A cleaning robot's electrics box has a hinged lid that people open with wet or gloved hands. This part is what their fingers pull on.

- It joins the middle of the lid's free edge. The lid is 242 mm wide, folded from 2 mm aluminium 5052-H32, with an outer bend radius of 4 mm, and is powder coated afterwards.
- Nothing may stand above the lid's top face.
- The deck lies 19 mm below that face, and the body ends 50 mm beyond the lid's edge. Fingers must fit in between.
- Magnets, hinge friction and the lid's weight ask for a pull of about 50 N.
- Used outdoors, in rain and spray. No sharp corners.
- 200 a year.

The pull is light, so the finger room decides the shape. A flat tab cut from 2 mm 5052-H32 matches the lid's sheet. It can be welded to the rounded edge, ground flush with the top and coated with the lid. Set flush, it leaves 17 mm under it for the fingers.

It is 80 mm wide, enough for four fingers, and reaches out 13 mm. A 50 N pull at its tip gives 650 N mm at the root. Over a section of 80 x 2 mm that is about 12 MPa, so it needs no fold or rib.

The sides taper in by 5 mm each, and the outer corners have 8 mm radii, so that nothing catches a glove or a hose. Left as cut, the sheet's own edges would be square, and fingers pull against the lower one. So the free edges are rounded to 0.5 mm, top and bottom, before the lid is coated; only the root stays square, for its weld.

The part in FreeCAD (millimetres):

```python
"""Lid tab. Welded to the lid's rounded edge, and ground flush with its top."""

import FreeCAD as App
import Part
from FreeCAD import Vector

RIM_T = 2
TAB_W, TAB_L = 80, 13

corners = [
    Vector(0, -TAB_W / 2, 0),
    Vector(0, TAB_W / 2, 0),
    Vector(-TAB_L, TAB_W / 2 - 5, 0),
    Vector(-TAB_L, 5 - TAB_W / 2, 0),
]
tab = Part.Face(Part.makePolygon(corners + corners[:1])).extrude(Vector(0, 0, RIM_T))

# round the two outer corners
tab = tab.makeFillet(8, [e for e in tab.Edges if e.BoundBox.ZLength > RIM_T / 2 and e.CenterOfMass.x < -TAB_L / 2])

free_edges = [e for e in tab.Edges if e.BoundBox.ZLength < RIM_T / 2 and e.CenterOfMass.x < -0.1]
tab = tab.makeFillet(0.5, free_edges)  # free edges; the root stays square for its weld

result = tab
Part.show(result)
```
